A mower's generator slides on a flat steel deck, 2.66 mm thick, to tension its drive belt, and this lug is the fixed point from which an M8 screw pushes it. Take the deck's top face and the screw's axis as datum lines: the axis runs 12 mm above the deck, towards the generator's round case. The case stands 24 mm behind the lug's middle plane in mid-position and slides 18 mm either way. The belt pulls back with up to 400 N, and the deck shakes at 50 Hz. The deck can have an opening under the lug. Clippings and rain reach it; 600 are needed a year.

The screw pushes 12 mm above the deck, so the lug's foot is bent by 400 × 12 = 4.8 N m. A foot 32 mm wide in 6.35 mm plate has a section modulus of 215 mm³, which gives 22 MPa. That is low enough for S235 and for a weld that shakes all day.

The thickness also serves the thread. The M8 hole is tapped straight into the plate and has five turns, so no separate nut has to be welded on. With the generator slid fully forwards, 3 mm remain between its case and the lug.

The outline is laser-cut flat, with no bend. A tab 16 mm wide and as long as the deck is thick drops into a slot, which sets the lug's place and direction before welding. The upper corners are rounded to 6 mm.

The model, in CadQuery:

```python
"""Jack lug."""

import cadquery as cq

DECK_T = 2.66
THICK = 6.35
DECK_Z = 216
JACK_Z = DECK_Z + 12
JACK_TAB = 16


def tabbed(half, tab, foot):
    """The corners along a lug's foot, from -x to +x, with a tab through the deck."""
    return [(-half, foot), (-tab / 2, foot), (-tab / 2, foot - DECK_T), (tab / 2, foot - DECK_T), (tab / 2, foot), (half, foot)]


lug = (
    cq.Workplane("YZ")
    .polyline([*tabbed(16, JACK_TAB, DECK_Z - JACK_Z), (12, 12), (-12, 12)])
    .close()
    .moveTo(0, 0)
    .circle(4)  # M8
    .extrude(THICK / 2, both=True)
    .edges("|X and >Z")
    .fillet(6)
)

result = lug
```
